Twenty of these a year cover the fixed part of an aircraft's tail panels: on top of the right panel and, turned over, underneath the left. With x aft and y outboard from the rudder's hinge line at the panel's root, the panel is 790 mm long and its leading edge runs from x -300 to x -140. The section is symmetrical about z 0, where the skin meets its mirror image. Three 6 mm ribs at y 3, 400 and 790 carry it, with tops at z 23 at the root and 14 at the end, and a rear spar stands at x -24 to -20. A rudder with a round nose of 12 radius turns ±25° just behind. Air load on the whole panel reaches 315 N at 160 km/h.

Because the section is symmetrical, one shape can serve as an upper skin on one side and a lower skin on the other. That leaves two handed tools for the four skins of an aircraft.

It is ABS, formed over a male tool and trimmed. The wall is 2 mm; the air load is small, and the ribs and rear spar hold the skin to its shape.

The front edge is trimmed 0.08 mm above the plane z 0, its half of the glue line with the opposite skin. The rear edge stops at x -7.5: far enough back to cover the rear spar, and still about 1 mm clear of the rudder's nose through its whole travel. The outer end stops 0.08 mm short of y 790 for the glue to the tip. There are no openings, so only the edges are trimmed.

CAD program (CadQuery, mm):

```python
"""Tail skin a."""

import cadquery as cq

SEAM = 0.08
TAIL_PANEL = 790
TAIL_R = 12
TAIL_SKIN = 2
TAIL_SKIN_END = -7.5
TAIL = [(0, 300, 20.5), (TAIL_PANEL, 140, 10.5)]


def spaced(first, last, count):
    return [first + (last - first) * k / (count - 1) for k in range(count)]


def curve(points):
    return cq.Edge.makeSpline(points, parameters=list(range(len(points))))


def foil_point(nose, bulge, heel, u, inset=0):
    """The upper side of an aerofoil, from the leading edge (u = 0) to the hinge line (u = 1), where it is heel high."""
    point = cq.Vector(-nose * (1 - u * u), 0, 2.6 * bulge * u * (1 - u * u) + heel * u * u)
    normal = cq.Vector(2.6 * bulge * (1 - 3 * u * u) + 2 * heel * u, 0, -2 * nose * u).normalized()
    return point + normal * inset


def foil_top(nose, bulge, heel, inset=0):
    return [foil_point(nose, bulge, heel, t * (0.35 + 0.65 * t), inset) for t in spaced(0, 1, 19)]


def tail_top(y, inset=0):
    """The upper side of the section at y, on straight lines between the rows."""
    a, b = TAIL
    t = (y - a[0]) / (b[0] - a[0])
    root = foil_top(*a[1:], TAIL_R, inset)
    tip = foil_top(*b[1:], TAIL_R, inset)
    return [p + (q - p) * t + cq.Vector(0, y, 0) for p, q in zip(root, tip)]


def skin_section(y):
    outer = tail_top(y)
    inner = tail_top(y, TAIL_SKIN)[::-1]
    return cq.Wire.assembleEdges(
        [
            curve(outer),
            cq.Edge.makeLine(outer[-1], inner[0]),
            curve(inner),
            cq.Edge.makeLine(inner[-1], outer[0]),
        ]
    )


def make_tail_skin_a():
    """Upper skin of the right tail panel, lower skin of the left."""
    # Stations close enough together for a twisted skin.
    skin = cq.Solid.makeLoft([skin_section(y) for y in spaced(0, TAIL_PANEL, 7)])
    trim = (
        cq.Workplane("XY")
        .box(400, TAIL_PANEL, 100, centered=False)
        .translate((TAIL_SKIN_END - 400, -SEAM, SEAM))
    )
    return cq.Workplane(obj=skin).intersect(trim)


result = make_tail_skin_a()
```
